- Fixed axle of a sprung support roller, 30 mm wide, that runs on a bridge stay.
- The roller turns on two 6001 bearings, 12 mm bore and 8 mm wide, flush with its ends. Their outer rings are pressed in against shoulders 14 mm apart. The inner rings stand still and must slide on by hand.
- Two carriers hold the axle. Their inner faces are 18 mm either side of the roller's middle, each with a 12 mm H7 seat 14.5 mm deep and an M4 set screw from the side. They slide on guide rods 57 mm either side of the roller's middle, in bushes 20 mm long with 0.08 mm of play, and the springs round those rods press them there.
- Load: 1,850 N through the roller with its springs fully pressed.
- Open to rain. 9 needed a year.

Because the inner rings are loose on the axle they can creep round it, so I want a harder surface than free-cutting stainless gives. It is turned from 420 stainless bar, bought quenched and tempered, with no heat treatment afterwards.

A collar 16 mm across and 14 mm wide sits in the middle and matches the spacing of the bearings' shoulders. Both sides run out at 11.99 mm, one diameter for bearing and carrier, so each half is one cut. The second half is turned with the first held in a collet by its bearing seat, which keeps the two in line.

The axle is 64 mm long and leaves 0.5 mm at the bottom of each seat. For bending I take the springs' push at the guide rods, 57 mm out, and the load at the bearings, 11 mm out. The rods' play lets the carriers tilt, so I count on no help from the rods: 925 N × 46 mm = 42.6 N m. On 11.99 mm that is about 250 MPa, half of the 500 MPa that this steel, quenched and tempered, bears before it yields.

The part in FreeCAD (millimetres):

```python
"""Roller axle."""

import FreeCAD as App
import Part
from FreeCAD import Vector

WHEEL_W = 30
BEARINGS = {"6000": (10, 26, 8), "6001": (12, 28, 8), "608": (8, 22, 7)}  # sealed, clearance C3
SLIDER_Y = 18
AXLE_D, AXLE_PLAY, AXLE_END_L, AXLE_COLLAR_D = 12, 0.01, 14, 16
LEAD_IN = 0.5

collar, end, r = WHEEL_W / 2 - BEARINGS["6001"][2], SLIDER_Y + AXLE_END_L, (AXLE_D - AXLE_PLAY) / 2
half = [(AXLE_COLLAR_D / 2, collar), (r, collar), (r, end - LEAD_IN), (r - LEAD_IN, end), (0, end)]
points = [Vector(x, 0, -z) for x, z in half[::-1]] + [Vector(x, 0, z) for x, z in half]
profile = Part.Face(Part.makePolygon(points + points[:1]))
axle = profile.revolve(Vector(0, 0, 0), Vector(0, 0, 1), 360)

result = axle
Part.show(result)
```
